- Job: fix the thin front half of a robot's head to an upright plate inside the head, and line up the rear half with it.
- Both halves are ABS shells. Where they meet, their inside is an oval 264.6 mm wide and 248.6 mm high. Datum: its centre, in the plane of the front half's rim.
- The plate's front face stands 2.5 mm behind the datum. It has 4.5 mm holes at 103 mm to either side and 58 mm above and below, for M4 screws from the rear.
- The neck enters from below and needs a way 70 mm wide.
- Boards and a loudspeaker fill the middle. Keep clear an oval 210 mm wide and 195 mm high.
- A guest may push the face with 100 N. The front half must come off for service.
- Yearly need: 200.

ABS bonds well to an ABS shell, so the ring is milled from 6 mm ABS sheet and glued inside the front half. It must not be laser-cut: ABS melts at the edge and gives off toxic fumes, hydrogen cyanide among them.

Its outline is 264.3 x 248.3 mm, 0.15 mm inside the shell all round, which leaves a thin glue line. Of the 6 mm, 3.5 mm lies in the front half. The other 2.5 mm stands out behind the rim, meets the plate, and slips into the rear half to line it up.

The bond runs about 725 mm round and 3.5 mm deep. A push of 100 N puts only 0.04 MPa on it.

The ring is 24 mm wide. The four holes sit in the middle of that width, with about 9 mm of plastic on either side. They are 5 mm across and take threaded M4 inserts, so that the face can be unscrewed again and again. At the bottom the ring is open for 80 mm, to pass the neck.

CAD program (build123d, mm):

```python
"""Head ring. Bonded into the face.

Its rear face lies on z = 0, 2.5 mm behind the datum; z points forward and y up.
"""

import math
from build123d import *

CUT = Mode.SUBTRACT
head_wall = 2.7
head_half_w = 135
head_half_h = 127
head_ring_t = 6
head_ring_w = 24
head_ring_gap = 80
head_screws = [(x, z) for x in (-103, 103) for z in (-58, 58)]


def circle_of(radius, count, start=0):
    return [(radius * math.cos(math.radians(start + 360 * k / count)), radius * math.sin(math.radians(start + 360 * k / count))) for k in range(count)]


def arcs_through(points):
    with BuildSketch() as outline:
        with BuildLine():
            for k in range(0, len(points), 2):
                ThreePointArc(points[k], points[k + 1], points[(k + 2) % len(points)])
        make_face()
    return outline.sketch


def oval(half_w, half_h):
    """Eight arcs through the points of an ellipse."""
    return arcs_through([(half_w * x, half_h * y) for x, y in circle_of(1, 16, 22.5)])


head_ring_half = (head_half_w - head_wall - 0.15, head_half_h - head_wall - 0.15)

with BuildPart() as hoop:
    with BuildSketch():
        add(oval(*head_ring_half))
        add(oval(*(half - head_ring_w for half in head_ring_half)), mode=CUT)
        Rectangle(head_ring_gap, head_half_h, align=(Align.CENTER, Align.MAX), mode=CUT)
        with Locations(*head_screws):
            Circle(2.5, mode=CUT)
    extrude(amount=head_ring_t)

result = hoop.part
```
